Armour for a toy fighter's left forearm, 200 a year, indoors, with frequent falls. It should look like armour and slip over the hand from above.

Datum: elbow axis; mm outwards (x), ahead (y), down (z). Inside are two finger plates, at z 17 to 19 and 35 to 37, with their rear edge at y 13.8 and sides at x −15.2 and 7.6. Screw heads stand 1.6 above the upper one.

Two M2 posts end at x 9.05, at (y, z) = (21, 22) and (17.5, 31.8). Studs 10 long clamp the guard to them, and their far ends meet the forearm's plate at x 21.05. A blocked elbow puts 19 N on each stud.

The thumb swings through the inner side ahead of y 38, between z 20.9 and 27. The upper arm passes the top rear edge: keep clear above a line from (15.5, 12) to (11, 19). Bent fully back, the elbow also brings the upper arm's lower corner to (1, 29), at x 9 to 11.

A cuff with openings, a fin and raised panels would need a costly mould with slides, so at 200 a year it's printed in ABS, which also takes knocks better than a brittle plastic.

It's a three-sided sleeve, open at the front, from z 12 to 38.5. Its walls are 2 mm thick, which is exactly what the posts and the 10 mm studs leave between them. The inner side clears the finger plates by 0.2 mm and the back by 0.3.

Lips 2.5 mm thick turn inwards at the top, 0.9 mm above the screw heads. They give the print a flat base when it stands upside down, with supports under the fin, the front prong and the back's cut edge, and in the openings on both sides: below the thumb's opening, a strip of the inner side juts 17 mm forward.

The thumb's opening runs from z 19.5 to 28, ahead of y 37. The top rear edge is cut away for the upper arm. A fin reaches back under the elbow, and a panel 1 mm proud and a ridge dress the outer side.

CAD program (CadQuery, mm):

```python
"""Left forearm guard. x out along the elbow axis, y forward, z down."""

import cadquery as cq

T = 2  # cast acrylic sheet, within 0.16
PLAY = 0.25  # added to the stud holes
LINK_PLAY = 0.05  # added to the gap between upper arm and forearm plate
M2_CLEAR = 2.2
NARROW = 18
WRIST_POST = 10
WALL = 2  # printed shell
HORN_Z = (NARROW + T) / 2 + LINK_PLAY  # from the upper arm's outer face to the forearm plate's inner face
CHEEK_X = NARROW / 2 + T  # outer face of the upper arm's side plate
FOREARM_X = CHEEK_X + HORN_Z  # inner face of the forearm link
WRIST_POSTS = [(21, 22), (17.5, 31.8)]
PAD_X = FOREARM_X - WRIST_POST  # outer face of the guard under the studs
CUFF_TOP, CUFF_FOOT, CUFF_LIP = 12, 38.5, 2.5
CUFF = [(-17.4, 54, 0), (-17.4, 11.5, 3), (PAD_X, 11.5, 3), (PAD_X, 27, 1), (10.2, 29, 1), (10.2, 43, 4), (5.4, 52, 0)]
CUFF_ROOM = [(3.2, 52), (3.2, 51), (8.1, 41), (8.1, 28), (PAD_X - T, 26.5), (PAD_X - T, 14.8), (7.7, 13.5), (-14.4, 13.5), (-15.4, 14.2), (-15.4, 54)]
CUFF_LIPS = [[(3.2, 15), (9.5, 15), (9.5, 42), (6, 48), (3.2, 48)], [(-17, 15), (-13.5, 15), (-13.5, 52), (-17, 52)]]
CUFF_NAPE = [(11, CUFF_TOP), (15.5, CUFF_TOP), (11, 19)]
CUFF_NOSE = [(44, CUFF_FOOT), (55, CUFF_FOOT), (55, 33)]  # the inner wall's lower corner
CUFF_BEVEL = [(PAD_X + 1, CUFF_TOP + 3), (PAD_X + 1, CUFF_TOP), (PAD_X - 2.5, CUFF_TOP)]
CUFF_INNER_BEVEL = [(CUFF[0][0], CUFF_TOP + 1.5), (CUFF[0][0], CUFF_TOP), (CUFF[0][0] + 1.5, CUFF_TOP)]
CUFF_PANEL = [(9, 29, 0), (11.2, 31, 0), (11.2, 43.3, 4), (6.5, 52, 0), (5, 52, 0), (9, 42, 0)]  # stands 1 proud of the outer wall
CUFF_PANEL_SIDE, CUFF_SLOT = [(29, 20.5), (44, 20.5), (49, 30.5), (52, 30.5), (52, 34.5), (29, 34.5)], ((42, 49.5), (CUFF_TOP + CUFF_LIP, 16.7))
ELBOW_FIN = [(15, 23, 0), (-3, 31, 3), (-5, CUFF_FOOT, 3), (15, CUFF_FOOT, 0)]
CUFF_RIDGE, CUFF_RIDGE_H = [(22, 26, 0.5), (24, 26, 0.5), (24, 37.5, 2), (14, 37.5, 0.5), (14, 35.5, 0.5), (22, 35.5, 1)], 1.2
CUFF_WINDOW, THUMB_WAY, PRONG = (49, 20.5, 30), (37, 19.5, 28), [(3.2, 50), (6, 50), (5.4, 57), (3.2, 57)]


def outline(points):
    """A sketch through (x, y) or (x, y, corner radius) points."""
    if sum(a[0] * b[1] - b[0] * a[1] for a, b in zip(points, [*points[1:], points[0]])) < 0:
        points = points[::-1]
    sketch = cq.Sketch().polygon([p[:2] for p in [*points, points[0]]])
    for x, y, radius in (p for p in points if len(p) > 2 and p[2]):
        sketch = sketch.vertices(cq.selectors.NearestToPointSelector((x, y, 0))).fillet(radius).reset()
    return sketch


def prism(plane, offset, points, depth, both=False):
    """The outline on that plane, extruded along its normal."""
    return cq.Workplane(plane).workplane(offset=offset).placeSketch(outline(points)).extrude(depth, both=both)


def block(xs, ys, zs):
    corner, size = zip(*((min(span), abs(span[1] - span[0])) for span in (xs, ys, zs)))
    return cq.Workplane("XY", origin=corner).box(*size, centered=False)


guard = prism("XY", CUFF_TOP, CUFF + CUFF_ROOM, CUFF_FOOT - CUFF_TOP)
for lip in CUFF_LIPS:
    guard = guard.union(prism("XY", CUFF_TOP, lip, CUFF_LIP))
for z in (CUFF_TOP, CUFF_FOOT - CUFF_LIP):
    guard = guard.union(prism("XY", z, PRONG, CUFF_LIP))

panel = prism("XY", CUFF_TOP, CUFF_PANEL, CUFF_FOOT - CUFF_TOP)
panel = panel.intersect(prism("YZ", 0, CUFF_PANEL_SIDE, FOREARM_X))  # its front edge slants
guard = guard.union(panel)

guard = guard.cut(block((0, PAD_X), *CUFF_SLOT))
guard = guard.cut(prism("YZ", 0, CUFF_NAPE, FOREARM_X, both=True))  # passes the upper arm
guard = guard.cut(block((0, PAD_X), (CUFF_WINDOW[0], 60), CUFF_WINDOW[1:]))
guard = guard.cut(block((-FOREARM_X, 0), (THUMB_WAY[0], 60), THUMB_WAY[1:]))
guard = guard.cut(prism("YZ", 0, CUFF_NOSE, -FOREARM_X))
for bevel in (CUFF_BEVEL, CUFF_INNER_BEVEL):
    guard = guard.cut(prism("XZ", 0, bevel, -60))

guard = guard.union(prism("YZ", PAD_X, ELBOW_FIN, -WALL))
guard = guard.union(prism("YZ", PAD_X, CUFF_RIDGE, CUFF_RIDGE_H))
guard = guard.cut(
    cq.Workplane("YZ")
    .workplane(offset=PAD_X)
    .pushPoints(WRIST_POSTS)
    .circle((M2_CLEAR + PLAY) / 2)
    .extrude(-T)
)

result = guard
```
